- Turns the output of a small drive in a robot's shin into the push and pull of a rod that tilts the foot.
- Datum: drive axis; z = 0 on the face where the drive meets its bracket. The bracket fills z = 0 to 5 and stands still.
- Drive output: a flange 29.96 mm across that ends at z = 7.5, with six M3 threads on a 24 mm circle and a 2.5 mm dowel on the same circle.
- Rod joint: ball centre 47 mm from the axis at z = 20. Its M6 stud has a collar 8 mm below the ball's centre. The rod's eye reaches down to z = 17.5.
- Loads: 20 N·m at the drive. Near the ends of travel the rod force rises to about 610 N, both ways.
- Dry, indoors. Make 40 a year.

The crank must be light, since it swings with every step, and stiff between flange and stud. Milled 7075-T6 plate suits that.

The arm is 6 mm thick, from z = 6 to 12. That clears the bracket by 1 mm and puts the stud's collar at its height. It tapers from a radius of 23 mm at the drive to 7 mm at the stud. Because the ball stands 11 mm above the arm's middle, the rod also twists and bends the arm: 610 N × 11 mm = 6.7 N·m. Taken wholly as bending beside the stud, where the arm is about 18 mm wide, that is 6,700 / (18 × 6² / 6) = 62 MPa, so stiffness and thread length set the thickness.

A 30 mm recess, 1.5 deep, centres the crank on the flange. Round it a 40 mm boss adds 1 mm, so that the M3 heads sink 3.5 mm over a 2 mm grip. Six M3 screws at about 3.5 kN hold 6 × 3.5 × 0.15 × 12 = 38 N·m by friction.

CAD program (CadQuery, mm):

```python
"""Ankle crank."""

import math
import cadquery as cq

CLEAR = {2: 2.4, 2.5: 2.9, 3: 3.4, 4: 4.5, 5: 5.5, 6: 6.6, 8: 9}
SINK = {2: 4.2, 2.5: 4.8, 3: 6, 4: 7.5, 5: 9, 6: 11}
LEAD_IN = 0.4
DOWEL_SLIP = 2.55

# The small drive. Its housing's face is z = 0, and its output points to +z.
plate = 5  # thickness of the bracket that holds it
flange = 30
circle, size, grip = 24, 3, 2  # output: bolt circle, thread, grip
link = plate + 1
out = plate + 2.5

SHIN_HALF = 23
ANKLE_LEVER = 47
ANKLE_ROD_Y = 38
ANKLE_STUD = 8
ANKLE_STUD_FOOT = (6, 6, 10, 1.5)


def polar(radius, angle):
    return radius * math.cos(math.radians(angle)), radius * math.sin(math.radians(angle))


def lever(ra, length, rb):
    """Two circles along x and the tangents between them."""
    spread = math.degrees(math.acos((ra - rb) / length))
    on_a = [polar(ra, t) for t in (spread, 180, -spread)]
    on_b = [(length + x, y) for x, y in (polar(rb, t) for t in (-spread, 0, spread))]
    return (
        cq.Workplane("XY", origin=(0, 0, link))
        .moveTo(*on_a[0])
        .threePointArc(on_a[1], on_a[2])
        .lineTo(*on_b[0])
        .threePointArc(on_b[1], on_b[2])
        .close()
    )


def seat(d, mouth, floor):
    """A bore with a lead-in at its mouth."""
    return (
        cq.Workplane("XZ")
        .polyline([
            (0, mouth),
            (d / 2 + LEAD_IN, mouth),
            (d / 2, mouth + LEAD_IN),
            (d / 2, floor),
            (0, floor),
        ])
        .close()
        .revolve(360, (0, 0, 0), (0, 1, 0))
    )


length = ANKLE_LEVER
face = ANKLE_ROD_Y - ANKLE_STUD - SHIN_HALF + plate
stud = ANKLE_STUD_FOOT[0]

top = out + grip + 3.5
boss = cq.Workplane("XY", origin=(0, 0, link)).circle(flange / 2 + 5).extrude(top - link)

result = (
    lever(flange / 2 + 8, length, stud + 1)
    .extrude(face - link)
    .union(boss)
    .cut(seat(flange, link, out))
    .faces(">Z")
    .workplane(origin=(0, 0, top))
    .polarArray(circle / 2, 30, 360, 6)
    .cboreHole(CLEAR[size], SINK[size], top - out - grip)
    .faces(">Z")
    .workplane(origin=(0, 0, top))
    .pushPoints([(circle / 2, 0)])
    .hole(DOWEL_SLIP)
    .faces(">Z")
    .workplane(origin=(0, 0, top))
    .pushPoints([(length, 0)])
    .hole(stud)
)
```
